Two track frames of a carrier that weighs up to 380 kg empty need a tie at their front ends. It ends against the flat outer webs of two steel guide channels, each 50 mm high, which face each other 810 mm apart; its axis lies at their mid-height, 30 mm in from their rear ends. Behind it, a sheet tray with a 36 kg battery meets its rear face and rests half its load there. When the front of one track hangs over an edge, this end of the machine holds up a quarter of the empty weight, 0.93 kN, from the far side. Sixty a year are made, for outdoor use.

The hanging track is the case that counts: 0.93 kN × 810 mm = 755 N m at the far joint, reversing each time the other track is off the ground. The frames also pitch against each other, so the section should be closed to resist twist.

I choose rectangular tube, 50 × 40 mm with 5 mm walls, in S355, laid flat. The stress at the weld is about 91 MPa. With a 3 mm wall it would be about 129 MPa. Both are far from yield, but a welded end under repeated load gains life from the lower figure.

At 40 mm high, the tube leaves a 5 mm ledge of channel above and below for the fillet weld. At 50 mm wide, it ends 5 mm short of the channels' rear ends, for the same reason. The tray is welded to its flat rear face.

One square saw cut at each end finishes it. There are no holes to weaken it or let water in.

CAD program (CadQuery, mm):

```python
"""Front cross member."""

import cadquery as cq

TRACK_Y = 450
TUBE_W, TUBE_H = 50, 40  # beams, cross members, sills and rim
CROSS_WALL, CROSS_R = 5, 6  # the cross members take the frame's twist
CROSS_L = 2 * TRACK_Y - TUBE_H
GUIDE_H = 25
FRONT_CROSS_L = CROSS_L - 2 * GUIDE_H


def sawn_tube(width, height, length, wall, radius):
    """A welded steel tube along X about its middle."""
    bore = (
        cq.Workplane("XY")
        .box(length, width - 2 * wall, height - 2 * wall)
        .edges("|X")
        .fillet(radius - wall)
    )
    return cq.Workplane("XY").box(length, width, height).edges("|X").fillet(radius).cut(bore)


result = sawn_tube(TUBE_W, TUBE_H, FRONT_CROSS_L, wall=CROSS_WALL, radius=CROSS_R)
```
